A tag reader has to hang under the cart, close to the floor. Datum: the middle between two M5 threads, 40 mm apart across the cart, in the underside of a steel pad. The pad is 70 mm wide and reaches 20 mm ahead of the threads.

The reader is 80 x 80 x 20 mm and weighs 130 g. Its flat top must lie 56 mm below the datum, with its centre 73 mm behind it. That top has two M5 inserts, 9 mm deep, 40 mm apart across the cart. Somebody will lean on the reader during service: allow 100 N up or down at its centre. The air is dry and dusty. Quantity: 150 a year.

The reader sits lower than the pad and behind it, so a Z of folded sheet joins the two with flat feet for both pairs of screws. It is laser-cut, holes included, and folded twice with a 3 mm inside radius.

The web stands 25 mm behind the upper screws. That leaves room for their heads in front of it, and 6.5 mm between web and reader.

The 100 N acts 73 mm from the upper screws: 7.3 N m. Across the two 5.5 mm holes, 59 mm of the 70 mm width remains. At 3 mm thick the stress is 82 MPa; at 2 mm it would be 186 MPa, about the yield of 5052-H32. This alloy folds without cracking and needs no coat in dry air.

The part in CadQuery (millimetres):

```python
"""Reader bracket."""

import cadquery as cq

TUBE = 30
CASTOR_H = 100
CASTOR_PAD_T = 8
SILL_Z = CASTOR_H + CASTOR_PAD_T + TUBE / 2
READER_PAD = (70, 66)
READER_PAD_Y = -395
READER_SCREWS = 40
READER_Y = -322
READER_Z = 52
BRACKET_T = 3
CLEAR = {3: 3.4, 4: 4.5, 5: 5.5, 6: 6.6, 8: 9}  # ISO 273 clearance holes


def pair(apart, x=0, y=0):
    return [(x - apart / 2, y), (x + apart / 2, y)]


READER_TOP, READER_WEB = SILL_Z - TUBE / 2, 25

t, web, foot = BRACKET_T, READER_WEB, READER_Z - READER_TOP + BRACKET_T / 2
pad_y = READER_Y - READER_PAD_Y

# Corners of the folded section, as (y, z)
outer_top, inner_top = (web + t / 2, 0), (web - t / 2, -t)
inner_foot, outer_foot = (web + t / 2, foot + t / 2), (web - t / 2, foot - t / 2)


def bends(a, b):
    """The fold edges through two corners of the section."""
    return cq.selectors.NearestToPointSelector((0, *a)) + cq.selectors.NearestToPointSelector((0, *b))


bracket = (
    cq.Workplane("YZ")
    .polyline([
        (-14, 0),
        outer_top,
        inner_foot,
        (pad_y + 14, foot + t / 2),
        (pad_y + 14, foot - t / 2),
        outer_foot,
        inner_top,
        (-14, -t),
    ])
    .close()
    .extrude(READER_PAD[0] / 2, both=True)
    .edges("|X").edges(bends(inner_top, inner_foot)).fillet(t)
    .edges("|X").edges(bends(outer_top, outer_foot)).fillet(2 * t)
)

bracket = (
    bracket.copyWorkplane(cq.Workplane("XY"))
    .pushPoints(pair(READER_SCREWS) + pair(READER_SCREWS, 0, pad_y))
    .hole(CLEAR[5])
)

result = bracket
```
